Frame for the control panel on a mower's top cover. It surrounds a stop button, a display and four keys, and keeps the button from springing out. Datum: the button's centre, x forward, y left; z 0 is the cover's seat.

- Seat: flat, x -51 to 43, y -34 to 106, corner radius 24 mm. Along part of it the deck rises by 3 mm, starting 1.5 mm outside.
- Stop button: 76 x 38 mm, corner radius 17 mm. Its 80 x 42 mm flange must stop at z 2.5; springs push it up with 6.5 N.
- Display window: 25.8 x 50.8 mm, centred at (6, 60.5), top at z 5. Its flange, 31.5 x 60 mm, reaches z 2.3.
- Keys: 11 mm squares at x -21, y 39.75, 53.25, 66.75 and 80.25, top at z 5.3. Their mat, 22.4 x 61.4 mm, reaches z 2.3.
- Sun, rain and wet hands; 60,000 a year.

Two heights settle the section. The button's flange must stop at 2.5 mm and the window ends at 5 mm, so the top plate is 2.5 mm thick and lies flush with the window. Its underside is the button's stop, and clears the window's flange and the key mat by 0.2 mm.

Underneath, the frame is hollow. A foot at least 1.8 mm wide remains all round, enough for a bond to the seat, so no screw pierces the cover. The sides slope inward to the top. Under the long slope at y -34, a hollow that ended below the top's edge would leave a solid rim, 10.7 mm wide and over 4 mm thick beside the 2.5 mm plate, which would show sink marks. So the hollow runs on under that slope and leaves a skin of 2.6 to 2.7 mm; a foot 3.5 mm wide remains there.

The openings leave 0.4 mm round the button and 0.25 mm round each key, so that neither rubs, and 0.1 mm round the window, which doesn't move. All of them widen upward and need no slide.

The button's flange needs such room too. It reaches x 40, but the hollow's front wall comes in to x 39.9 at z 2.5, where the flange would rub and the stop button might stick. So that wall is cut back to x 40.6 from y -9 to 9, up to z 2.5; beyond, the flange's round corners clear it. This leaves 0.6 mm, more than the button's play in its opening, and a foot 2.4 mm wide. The sloping wall outside the cut is still 1.5 mm thick.

A shallow groove, 0.9 mm deep, borders display and keys and sets them apart from the stop button. ASA, moulded, stands the sun.

The part in CadQuery (millimetres):

```python
"""Panel bezel, in the mower's coordinates: the brief's datum lies at (-150, -100, 222)."""

import cadquery as cq

THIN = 2.5  # small covers
POD = (-201, -107, -134, 6, 24)  # x from, x to, y from, y to, corner radius
TRAY_Z, POD_Z = 222, 227
PANEL = (-186, -118, -77, -2, 14)
DISPLAY = (-157, -131, -65, -14, 5)
KEY_X, KEY_Y, KEY_PITCH, KEY = -171, -40, 13.5, 11
STOP_AT = (-150, -100)
STOP_LENGTH = 76
STOP_WIDTH = 38


def oblong(x0, x1, y0, y1, r=0):
    sketch = cq.Sketch().rect(x1 - x0, y1 - y0)
    if r:
        sketch = sketch.vertices().fillet(r).reset()
    return sketch.moved(cq.Location(((x0 + x1) / 2, (y0 + y1) / 2, 0)))


def centred(length, width, r=0, at=(0, 0)):
    return oblong(at[0] - length / 2, at[0] + length / 2, at[1] - width / 2, at[1] + width / 2, r)


def inset(corners, by):
    x0, x1, y0, y1, r = corners
    return (x0 + by, x1 - by, y0 + by, y1 - by, r - by)


def stack(*levels):
    """A body with straight flanks through (outline, z) levels."""
    outlines = [outline.moved(cq.Location((0, 0, z))) for outline, z in levels]
    return cq.Workplane("XY").placeSketch(*outlines).loft(ruled=True)


def block(outline, z0, z1, draft=1):
    """It has this outline at z0, and narrows toward z1."""
    return cq.Workplane("XY", origin=(0, 0, z0)).placeSketch(outline).extrude(z1 - z0, taper=draft)


def band(corners, width, z0, z1, draft=0.6):
    """A rib along an outline, of this width at its free edge z0."""
    outer = block(oblong(*inset(corners, -width / 2)), z0, z1, -draft)
    return outer.cut(block(oblong(*inset(corners, width / 2)), z0, z1, draft))


def key_places():
    return [(KEY_X, KEY_Y + (k - 1.5) * KEY_PITCH) for k in range(4)]


def stop_outline(more=0):
    return centred(STOP_LENGTH + 2 * more, STOP_WIDTH + 2 * more, 17 + more, STOP_AT)


x0, x1, y0, y1, r = POD
top = (x0 + 4, x1 - 2, y0 + 10, y1 - 2, r - 4)
mouth = (x0 + 4.5, x1 - 2.5, y0 + 0.5, y1 - 2.5, r - 4.5)  # of the hollow, which runs on under the long slope

bezel = (
    stack((oblong(*POD), TRAY_Z), (oblong(*inset(POD, 0.1)), TRAY_Z + 1.5), (oblong(*top), POD_Z))
    .cut(stack((oblong(*mouth), TRAY_Z - 1), (oblong(*inset(top, 1.1)), POD_Z - THIN)))
    .cut(block(oblong(STOP_AT[0], x1 - 2.35, STOP_AT[1] - 9, STOP_AT[1] + 9), TRAY_Z - 1, POD_Z - THIN))  # room for the stop button's flange
    .cut(band(PANEL, 2.4, POD_Z - 0.9, POD_Z + 1, 8))  # the panel's border
    .cut(block(stop_outline(0.4), POD_Z - THIN - 0.5, POD_Z + 0.5, -2))
    .cut(block(oblong(*DISPLAY), POD_Z - THIN - 0.5, POD_Z + 0.5, -1))
)
for place in key_places():
    bezel = bezel.cut(block(centred(KEY + 0.5, KEY + 0.5, 2.2, place), POD_Z - THIN - 0.5, POD_Z + 0.5, -1))

result = bezel
```
